Thirteen steel wafer frames slide into a carrier and need a firm end position. One stop on each side wall meets their round rims, 400 mm across.

Datum is the wall's inner face, at the centre line of an upright seat 10.2 mm wide; heights are from the carrier's floor. The seat's rear shoulder ends at 32.5 mm; above that the seat has only the ends of the wall's ribs in front, and is open behind. A seated frame's centre must lie 99.8 mm ahead of that line and 190.7 mm in from the wall face. The lowest frame rests at 32.5 mm and the highest at 152.5, each 1.5 thick. A cross member's top lies at 18.5 and a cover's underside at 167.

The wall is 6.2 mm thick there and has countersunk holes for M4 screws from outside, at heights 50 and 138, on the seat's centre line. All frames together push back with 56 N if the carrier tips, shared by two stops. Parts are washed at 60 °C. Quantity: 2,400 a year.

A straight bar can stop all 13 rims at once, so no machined profile is needed. I saw 15 × 10 mm flat 6063-T6 extrusion, with 1 mm round edges, to 145 mm. Standing from 21 to 166 mm, it spans every frame and clears both the cross member and the cover.

The 15 mm depth sets the seating point. The rim meets the round inner front edge, whose arc centre lies 176.7 mm sideways from the frame's centre. The distance ahead is then √(201² − 176.7²) = 95.8 mm, plus 4 mm back to the seat's centre line: the required 99.8.

The 10 mm width leaves 0.1 each side in the seat, which locates the bar's foot fore and aft. Higher up the ribs bound it in front only, and the countersunk screw heads centre it. Two M4 threads, 8 mm deep, are tapped in a jig. A 12 mm screw reaches 5.8 mm into them. The round rims press the bar outward against the wall, and the clamped screws easily hold the rearward 28 N.

CAD program (FreeCAD, mm):

```python
"""Rear stop; x = 0 is the wall's inner face, and z = 0 the bar's lower end, 21 above the carrier's floor."""

import FreeCAD as App
import Part
from FreeCAD import Vector

M4 = 4
STOP_W, STOP_T, STOP_L, STOP_R = 15, 10, 145, 1
STOP_Z = 21
STOP_SCREWS = (50, 138)
CORE_D = 3.3
STOP_TAP = 8
RUN_OUT = 1.5

stop = Part.makeBox(STOP_W, STOP_T, STOP_L, Vector(0, -STOP_T / 2, 0))
corners = [e for e in stop.Edges if abs(e.BoundBox.ZLength - STOP_L) < 0.01]
stop = stop.makeFillet(STOP_R, corners)

for z in STOP_SCREWS:
    place = Vector(0, 0, z - STOP_Z)
    stop = stop.cut(Part.makeCylinder(M4 / 2, STOP_TAP, place, Vector(1, 0, 0)))
    stop = stop.cut(Part.makeCylinder(CORE_D / 2, STOP_TAP + RUN_OUT, place, Vector(1, 0, 0)))

result = stop
Part.show(result)
```
